This arm carries a front motor of a quadcopter. One piece must serve both sides, turned over.

Datum: rotor axis, u outward, v across, with -v toward the nose on the left arm.
- Motor: 23 mm foot, four M3 screws on a 16 mm circle, 45 degrees off the arm's line. A 4.7 mm screw head stands 0.5 mm out of the foot's centre and must be reachable from below.
- The motor's bell is 28.5 mm across. In a nose-first crash the arm should strike before it.
- Body: the arm is clamped between two plates, whose upper one begins at u = -75.4. M3 screws pass at (-92, 0) and (-83.1, -5.8).
- The opposite arm meets it on the craft's centreline, which crosses u = -97.4 and leans 14 degrees from the v direction, inboard toward +v.

Full thrust is 16 N upward; the rotor may rise 1.5 mm. Carbon sheet is not available to us. We need 24,000 a year.

Stiffness comes first. In G10 at 20 GPa, a section 10 wide and 5 thick rises 16 x 75.4³ / (3 x 20,000 x 104) = 1.1 mm. Stress is highest where the plain bar ends, 64 mm from the rotor: 16 x 64 / 41.7 = 25 MPa.

The second body screw sits 5.8 mm off the arm's line, outside a 10 mm bar. So the root widens to 18.5 mm, which leaves 3.1 mm of laminate beyond that hole. The root ends 0.1 mm short of the centreline, so the two arms never jam.

At the motor the arm spreads into a pad with two horns. The long one points forward and reaches 14.9 mm ahead of the axis, just beyond the bell's 14.25 mm radius. A 7 mm opening clears the centre screw and its key.

The arm is drilled and routed from sheet. With no countersinks or steps, it works either way up.

The part in build123d (millimetres):

```python
"""Front arm."""

import math
from build123d import *

FRONT_X, FRONT_Y, FRONT_SWEEP = 94.5, -59.5, -14
FRONT = (FRONT_X, FRONT_Y, FRONT_SWEEP)
ARM_T = 5
CORNER_R = 1.5
M3_CLEAR = 3.2
FRONT_POST = (12.5, -45)
ARM_W, ARM_GAP = 10, 0.1
PAD_NECK = [(1.5, 9.6), (-5.7, 11), (-11.5, 5.8), (-18, ARM_W / 2)]
PAD_HORNS = [(12.6, 3), (15.8, 8), (11, 12.9)], [(12.6, 3), (12.2, 8), (9.3, 10.8)]  # the long one points forward
MOTOR_PCD, MOTOR_OPENING = 16, 7  # standard 16 mm bolt circle of a 2207 motor
FRONT_SHOULDER = [(-64, ARM_W / 2), (-68, 8), (-110, 8), (-110, -10.5), (-78, -10.5), (-70, -ARM_W / 2)]
FRONT_BOLTS = [-92]


def anticlockwise(points):
    area = sum(a[0] * b[1] - b[0] * a[1] for a, b in zip(points, points[1:] + points[:1]))
    return points if area > 0 else points[::-1]


def grown(points, by):
    """An outline moved outward, with mitred corners."""
    points, out = anticlockwise(points), []
    for a, b, c in zip(points[-1:] + points, points, points[1:] + points[:1]):
        m, n = ((Vector(*q) - Vector(*p)).normalized().cross(Vector(0, 0, 1)) for p, q in ((a, b), (b, c)))
        shift = (m + n) * (by / (1 + m.dot(n)))
        out.append((b[0] + shift.X, b[1] + shift.Y))
    return out


def pair(*points):
    return [(side * x, y) for x, y in points for side in (1, -1)]


def square(pitch, y):
    return pair((pitch / 2, y - pitch / 2), (pitch / 2, y + pitch / 2))


def arm_place(arm, side, z):
    x, y, sweep = arm
    return Location((side * x, y, z), (0, 0, sweep if side > 0 else 180 - sweep))


def arm_frame(arm):
    """Takes the frame's x, y into a left arm's u, v."""
    return arm_place(arm, 1, 0).inverse()


def outline(points, radius=0):
    face = Face(Wire.make_polygon(anticlockwise(points)))
    return face.fillet_2d(radius, face.vertices()) if radius else face


def box_outline(width, height, x=0, y=0):
    return [(x + a * width / 2, y + b * height / 2) for a, b in ((-1, -1), (1, -1), (1, 1), (-1, 1))]


MOTOR_HOLES = square(MOTOR_PCD / math.sqrt(2), 0)


def horned(horns, neck, hand):
    """The end of an arm, from one edge round to the other; the long horn lies toward hand x v."""
    upper, lower = (horn + neck for horn in horns[::hand])
    return [(u, -v) for u, v in lower[::-1]] + upper


def make_arm(arm, hand, root, bolts, neighbour=None):
    """The root ends ARM_GAP short of the centre line, and of a neighbour's outline if one is given; turned over, an arm serves the other side."""
    with BuildPart() as part:
        with BuildSketch() as plan:
            Polygon(*anticlockwise(horned(PAD_HORNS, PAD_NECK, hand) + root), align=None)
            with Locations(arm_frame(arm)):
                add(outline(box_outline(100, 300, ARM_GAP - 50)), mode=Mode.SUBTRACT)
            if neighbour:
                with Locations(arm_frame(arm)):
                    add(outline(grown(neighbour, ARM_GAP)), mode=Mode.SUBTRACT)
            fillet(plan.vertices(), CORNER_R)
            Circle(MOTOR_OPENING / 2, mode=Mode.SUBTRACT)
            with Locations(*MOTOR_HOLES, *bolts):
                Circle(M3_CLEAR / 2, mode=Mode.SUBTRACT)
        extrude(amount=ARM_T)
    return part.part


post = (arm_frame(FRONT) * Pos(*FRONT_POST)).position

result = make_arm(FRONT, -1, FRONT_SHOULDER, [(post.X, post.Y), *((u, 0) for u in FRONT_BOLTS)])
```
